This piece covers the front half of a round floor robot and tells it that it has hit something. Datum: the body's centre on the floor; x sideways, front −y, z up; mm.

- Behind it: chassis and top shell, up to radius 143.6 and z 77. The piece may reach in under the deck's edge, which starts at z 71.3: there the shell has only a skirt, radius 140 to 142.5, that ends at z 30, and the chassis's rim stays below z 19. Further in, shell ribs over the return springs also end at z 30, and the case screws' columns, 9.6 across at (±49, −120), stand from floor to deck. At the sides the shell starts at (±138, 12.7), slanting 26° forward.
- It moves back 3.5 and rocks 2°.
- Guides: 5.2 posts at (±33, −119). Ribs carry it at z 19.2; washers above start at z 22.3.
- At the sides, near (±140, −10), a rib at z 19.2 and shell legs at z 22.5 hold it.
- Two return springs, 6.5 across, x ±21, z 25.5, front ends at y −145.
- Switch levers: tips at (±67, −115.8), z 45 to 48.5. They click after 1.9 to 2.7. Chassis ribs at (±67, −112.2), below z 22, must take the blow.
- Impact: 1.8 kg at 0.24 m/s. Users also lift the robot by it.
- 100,000 a year.

The piece must be tough, light and one shot, so I mould it in ABS. The wall is 3 mm thick low down, where it is hit, and draft thins it to 1.8 mm at the top. Its inside keeps about 1 mm from the deck's edge at full stroke. Rocked 2° about a post, 123.5 mm from the body's centre, it comes 4.3 mm nearer and keeps only 0.2 mm. The slots' side play of 0.6 mm can use that up, so a hard blow from the side may bring the wall against the edge, but only after the switch has clicked.

A flange 2.9 mm thick runs between ribs and washers. Two arms on it have slots 6.4 mm wide and 9.1 mm long, which allow the stroke and the rocking. Shoes at both ends slide under the shell's legs, so the robot can be lifted by the bumper.

A rigid pusher would crush a switch that clicks late. Each lever therefore meets an upright finger, 7 mm wide and 2.1 mm thick, that bends about 1 mm before the ribs stop the flange. Over 25 mm of height that is 3 x 2300 x 2.1 x 1 / (2 x 25²) = 12 MPa at the root, safe for ABS. A low band 0.8 mm proud takes the scuffs.

The part in CadQuery (millimetres):

```python
"""Bumper."""

import math
import cadquery as cq

DRAFT = 0.6
BODY_R = 150
HEIGHT = 77
GAP_X = 138
GAP_FRONT = 5.6
GAP_SLANT = 26
SHOULDER_Z = 71.3
SKIRT_Z = 30
BUMPER_R, BUMPER_WALL, BUMPER_Z = 150.7, 3, (17, HEIGHT - 0.5)
BUMPER_BAND, BUMPER_BAND_Z, BUMPER_BAND_END = 0.8, 27, -20
FLANGE_R, FLANGE_Z = 141, (19.2, 22.1)
BUMPER_TRAVEL = 3.5
SHOE_FRONT = -18
GUIDE_AT, GUIDE_D = (33, -119), 5.2
RETURN_X = 21
RETURN_Y = (-145, -121)
RETURN_Z = 25.5
RETURN_D = 6.5
BUMP_SWITCH_AT = (62, -108, 44)
BUMP_GAP = 7.9
BUMP_FINGER = (1.5, 8.5)
BUMP_FINGER_T = 2.1
SWITCH_T = 5.8  # case thickness


def polar(r, angle):
    return r * math.cos(math.radians(angle)), r * math.sin(math.radians(angle))


def lean(height):
    """How far a drafted face moves over that height."""
    return height * math.tan(math.radians(DRAFT))


BUMP_FACE = BUMP_SWITCH_AT[1] - BUMP_GAP + lean(BUMP_SWITCH_AT[2] - FLANGE_Z[1])


def oblong(x0, x1, y0, y1, r=0):
    sketch = cq.Sketch().push([((x0 + x1) / 2, (y0 + y1) / 2)]).rect(abs(x1 - x0), abs(y1 - y0)).reset()
    return sketch.vertices().fillet(r).reset() if r else sketch


def outline(*corners):
    """A polygon; a third number rounds that corner."""
    points = [c[:2] for c in corners]
    sketch = cq.Sketch().polygon([*points, points[0]])
    for x, y, r in (c for c in corners if len(c) == 3):
        sketch.reset().vertices(cq.selectors.NearestToPointSelector((x, y, 0))).fillet(r)
    return sketch.reset()


def prism(sketch, z0, z1, draft=DRAFT):
    """The sketch extruded from z0 to z1, narrowing toward z1, and its mirror image on the other side of the robot."""
    side = cq.Workplane("XY", origin=(0, 0, z0)).placeSketch(sketch).extrude(z1 - z0, taper=draft)
    return side.mirror("YZ", union=True)


def spun(profile, start=0, arc=360):
    """A profile of (radius, z) revolved about an upright axis."""
    return cq.Workplane("XZ").placeSketch(profile).revolve(arc, (0, 0, 0), (0, 1, 0)).rotate((0, 0, 0), (0, 0, 1), start)


def gap_line(y, x):
    """The point at x on a slanted edge of the bumper gap that starts at y."""
    return x, y - (x - GAP_X) * math.tan(math.radians(GAP_SLANT))


(low, top), inner = BUMPER_Z, BUMPER_R - BUMPER_WALL
section = outline((inner + 0.3, low), (BUMPER_R, low, 0.6), (BUMPER_R - lean(top - low), top, 1.2), (inner + lean(top - FLANGE_Z[1]), top), (inner, FLANGE_Z[1]),
                  (FLANGE_R + 0.05, FLANGE_Z[1]), (FLANGE_R, FLANGE_Z[0]), (inner + 0.2, FLANGE_Z[0]))
bumper = spun(section, start=175, arc=190)  # its wall leans less than the top shell's
end_wall = [gap_line(GAP_FRONT + dy, x) for x, dy in ((GAP_X - 1, -2.6), (inner + 1.8, -2.6), (inner + 0.6, 1), (GAP_X - 1, 1))]
bumper = bumper.union(prism(outline(*end_wall), FLANGE_Z[0], SHOULDER_Z - 0.5))
end = math.degrees(math.asin(-BUMPER_BAND_END / BUMPER_R))
band = outline((BUMPER_R - 1, low + 1), (BUMPER_R + BUMPER_BAND, low + 1), (BUMPER_R + BUMPER_BAND - 0.12, BUMPER_BAND_Z - 1), (BUMPER_R - 1, BUMPER_BAND_Z + 0.6))
bumper = bumper.union(spun(band, start=180 + end, arc=180 - 2 * end))
gap = outline(gap_line(GAP_FRONT - lean(top - low), GAP_X - 5), gap_line(GAP_FRONT - lean(top - low), BODY_R + 5), (BODY_R + 5, 20), (GAP_X - 5, 20))
bumper = bumper.cut(prism(gap, top + 1, low - 1))

# Shoes at the ends, slotted arms, spring cradles and the spring fingers that press the switches
bumper = bumper.union(prism(oblong(GAP_X - 1, FLANGE_R + 2, SHOE_FRONT, GAP_FRONT - 3), *FLANGE_Z, 0))
x, y = GUIDE_AT
arm = [polar(FLANGE_R + 0.5, -86), polar(FLANGE_R + 4, -75), polar(FLANGE_R + 0.5, -63), (x + 6.2, y - 14, 6), (x + 6.2, y + 6, 5), (x - 6.2, y + 6, 5), (x - 6.2, y - 16, 6)]
slot = oblong(x - GUIDE_D / 2 - 0.6, x + GUIDE_D / 2 + 0.6, y - BUMPER_TRAVEL - GUIDE_D / 2 - 0.4, y + GUIDE_D / 2, GUIDE_D / 2)
bumper = bumper.union(prism(outline(*arm), *FLANGE_Z, 0)).cut(prism(slot, *FLANGE_Z, 0))
cradle = oblong(RETURN_X - RETURN_D / 2 - 1.8, RETURN_X + RETURN_D / 2 + 1.8, RETURN_Y[0] - 2.6, RETURN_Y[0] + 3.5)
spring = oblong(RETURN_X - RETURN_D / 2 - 0.3, RETURN_X + RETURN_D / 2 + 0.3, RETURN_Y[0] - lean(4), RETURN_Y[0] + 5)
bumper = bumper.union(prism(cradle, FLANGE_Z[1] - 0.5, RETURN_Z + 3)).cut(prism(spring, RETURN_Z + 4, FLANGE_Z[1]))
x, y, z = BUMP_SWITCH_AT
left, right = x + BUMP_FINGER[0], x + BUMP_FINGER[1]
middle = (left + right) / 2
foot = outline((left, -math.sqrt((FLANGE_R + 1) ** 2 - left**2)), (right, -math.sqrt((FLANGE_R + 1) ** 2 - right**2)), (right, BUMP_FACE), (left, BUMP_FACE))
bumper = bumper.union(prism(foot, *FLANGE_Z, 0))
rib_y = -math.sqrt((inner + 1) ** 2 - middle**2)
bumper = bumper.union(prism(oblong(middle - 0.9, middle + 0.9, rib_y, rib_y + 10), FLANGE_Z[1] - 0.5, SKIRT_Z - 2))
bumper = bumper.union(prism(oblong(left, right, BUMP_FACE - BUMP_FINGER_T, BUMP_FACE), FLANGE_Z[1], z + SWITCH_T - 0.8))

result = bumper
```
